Job: the front end of a guard that covers a screw on a robot's driver. It touches the work, and now and then a hand, and it gets worn.

Heights count up from its working end, on the spindle's axis. At 55.5 mm it meets a guard tube of 30 mm outside diameter. In the tube's end are a 16 mm bore, 4.5 mm deep, and three M2 threads on a 23 mm circle, one of them at the front. A spindle with its bit, up to 11.2 mm in diameter, turns inside, and the bit's end passes right through. The lowest 45 mm must enter gaps 20 mm wide. Load: 100 N sideways at the working end. It should be changed from outside while the tool hangs on the arm. 400 a year, plus spares.

The end must be slim, the joint wide. I run a 15 mm nose up to 47 mm, then a 45 degree cone out to 29.8 mm, just inside the tube's outline. The 12.5 mm bore gives the spindle 0.65 mm a side.

The slim wall is 1.25 mm. Under 100 N it bends with 4.7 Nm / 171 mm³, about 27 MPa without the rib's help, so 6061 is enough. A rib widens the nose to 12 mm behind the axis, and a shallow flute runs down each side.

A pilot of 15.95 mm, 2 mm long, centres the tip in the tube. Three M2 screws go in from below, their heads in 4.2 mm pockets in the cone, where a key reaches them. The cone's slope leaves the outer edge of each head about 0.5 mm proud. The side load puts about 170 N on the worst one, or 82 MPa.

It is turned, then rib, cone, flutes and the rim's outer radius are milled. The rim meets hands, and deburring alone takes off the burr but leaves a hard edge on a 1.25 mm wall. So the rim's outer edge, round the rib too, has a 0.5 mm radius, and the bore's edge 0.3 mm, with 0.45 mm of flat between them. The flutes end 2.2 mm above the rim: run through it, they would cut a hard edge back into the radius.

The part in FreeCAD (millimetres):

```python
"""Sleeve tip. Touches the work. With the sleeve run out, three screws free it for changing and open the tube for cleaning."""

import FreeCAD as App
import Part
from FreeCAD import Vector
from math import cos, radians, sin

CLEAR = {2: 2.4, 2.5: 2.9, 3: 3.4, 4: 4.5, 6: 6.6}
SLIP = 0.05
GAP = 0.1
TIP_D = 15
TIP_L = 47
RIB_X = 12
RIB_R = 3
TUBE_D = 30
FLUTE_X, FLUTE_D, FLUTE_DEPTH = -1, 3, 0.3
TIP_SEAM, TIP_PCD, TIP_SCREW_Z, TIP_COUNTERBORE = 55.5, 23, 54, 4.2
TIP_BORE = 12.5
TIP_PILOT = 16
TIP_PILOT_L = 2
RIM_R, RIM_BORE_R = 0.5, 0.3  # the rim meets hands


def circle_of(diameter, count, start=0):
    return [(diameter / 2 * cos(radians(start + 360 / count * k)), diameter / 2 * sin(radians(start + 360 / count * k))) for k in range(count)]


TIP_SCREWS = circle_of(TIP_PCD, 3, 180)


def d_outline(radius, rear, corner):
    """Half round about the spindle in front, straight sides, rounded corners at the rear."""
    x, y = rear - corner, radius - corner
    mid = corner * cos(radians(45))
    edges = [
        Part.Arc(Vector(0, radius, 0), Vector(-radius, 0, 0), Vector(0, -radius, 0)),
        Part.LineSegment(Vector(0, -radius, 0), Vector(x, -radius, 0)),
        Part.Arc(Vector(x, -radius, 0), Vector(x + mid, -y - mid, 0), Vector(rear, -y, 0)),
        Part.LineSegment(Vector(rear, -y, 0), Vector(rear, y, 0)),
        Part.Arc(Vector(rear, y, 0), Vector(x + mid, y + mid, 0), Vector(x, radius, 0)),
        Part.LineSegment(Vector(x, radius, 0), Vector(0, radius, 0)),
    ]
    return Part.Face(Part.Wire([e.toShape() for e in edges]))


tip, r, pilot, top = TIP_D / 2, TUBE_D / 2 - GAP, (TIP_PILOT - SLIP) / 2, TIP_SEAM + TIP_PILOT_L
cone_top = TIP_L + r - tip

sleeve = d_outline(tip, RIB_X, RIB_R).extrude(Vector(0, 0, TIP_SEAM))
sleeve = sleeve.makeFillet(RIM_R, [e for e in sleeve.Edges if e.BoundBox.ZMax < 0.01])
sleeve = sleeve.multiFuse([
    Part.makeCone(tip - 1, r, cone_top - (TIP_L - 1), Vector(0, 0, TIP_L - 1)),
    Part.makeCylinder(r, TIP_SEAM - cone_top, Vector(0, 0, cone_top)),
    Part.makeCylinder(pilot, TIP_PILOT_L - 0.3, Vector(0, 0, TIP_SEAM)),
    Part.makeCone(pilot, pilot - 0.3, 0.3, Vector(0, 0, top - 0.3)),
]).removeSplitter()
sleeve = sleeve.cut(Part.makeCylinder(TIP_BORE / 2, top))
sleeve = sleeve.makeFillet(RIM_BORE_R, [e for e in sleeve.Edges
                                        if isinstance(e.Curve, Part.Circle)
                                        and abs(e.Curve.Radius - TIP_BORE / 2) < 0.001
                                        and abs(e.CenterOfMass.z) < 0.01])

for s in (-1, 1):  # a flute down each side, which ends short of the rounded rim
    ends = [Vector(FLUTE_X, s * (tip + FLUTE_D / 2 - FLUTE_DEPTH), z) for z in (FLUTE_D, TIP_L - FLUTE_D)]
    sleeve = sleeve.cut(Part.makeCylinder(FLUTE_D / 2, TIP_L - 2 * FLUTE_D, ends[0]))
    for end in ends:
        sleeve = sleeve.cut(Part.makeSphere(FLUTE_D / 2, end))

for x, y in TIP_SCREWS:
    sleeve = sleeve.cut(Part.makeCylinder(TIP_COUNTERBORE / 2, TIP_SCREW_Z - TIP_L, Vector(x, y, TIP_L)))
    sleeve = sleeve.cut(Part.makeCylinder(CLEAR[2] / 2, TIP_SEAM - TIP_SCREW_Z, Vector(x, y, TIP_SCREW_Z)))

result = sleeve.removeSplitter()
Part.show(result)
```
